The vision computer of a drone turns 12 W into heat, nearly all of it in one chip. This part carries it into the air of a fan that blows down onto it.

- The chip is 15 x 15 mm, and a soft thermal pad lies on it.
- From the pad to the panel above there are 20.5 mm, for this part, the fan and some air space.
- The fan is 40 x 40 x 10 mm. Its four M2.5 screws, on a 32 mm square about the chip, go on into threads beside the chip and clamp the stack.
- Sockets stand on the board 23 mm behind and 27 mm ahead of the chip's centre. Crosswise, the board is 56 mm wide.
- The air around may be warm from other electronics.
- Quantity: 150 a year.

Fan and air space leave about 8 mm of height. I use a 2 mm base with 6 mm fins. Between the sockets there is room for little more than the fan's own 40 mm; crosswise the part can grow to 52 mm, and the fins run that way, so that air leaves at both open ends.

Eleven fins, 1 mm thick at 2.8 mm pitch, give 11 x 2 x 6 x 52 = 6,900 mm². At an assumed 40 W/m²K, 12 W warm them by about 44 K, which has to be measured.

The fan's screws decide the section. Between the last thin fin and a 2.5 mm wall at each edge lies a channel 3 mm wide, centred on the 32 mm spacing. The 2.8 mm holes pass there without cutting a fin.

One constant section suits an extrusion in 6063-T6, sawn to length, drilled in a jig and anodised.

The part in CadQuery (millimetres):

```python
"""Heat sink."""

import cadquery as cq

SINK_L, SINK_W, SINK_BASE, SINK_H, SINK_HOLE = 52, 40, 2, 8, 2.8
SINK_FIN, SINK_PITCH, SINK_FINS, SINK_EDGE = 1, 2.8, 11, 2.5  # the fan's screws pass between the thin fins and the thick one at each edge
FAN_HOLES = 32


def sink_section():
    edge = SINK_W / 2 - SINK_EDGE
    points = [(-edge, SINK_BASE), (-edge, SINK_H), (-SINK_W / 2, SINK_H), (-SINK_W / 2, 0), (SINK_W / 2, 0), (SINK_W / 2, SINK_H), (edge, SINK_H), (edge, SINK_BASE)]
    for k in range(SINK_FINS):
        y = round(((SINK_FINS - 1) / 2 - k) * SINK_PITCH, 2)
        points += [(y + SINK_FIN / 2, SINK_BASE), (y + SINK_FIN / 2, SINK_H), (y - SINK_FIN / 2, SINK_H), (y - SINK_FIN / 2, SINK_BASE)]
    return points


result = (
    cq.Workplane("YZ")
    .polyline(sink_section())
    .close()
    .extrude(SINK_L / 2, both=True)
    .faces("<Z")
    .workplane(origin=(0, 0, 0))
    .rarray(FAN_HOLES, FAN_HOLES, 2, 2)
    .hole(SINK_HOLE)
)
```
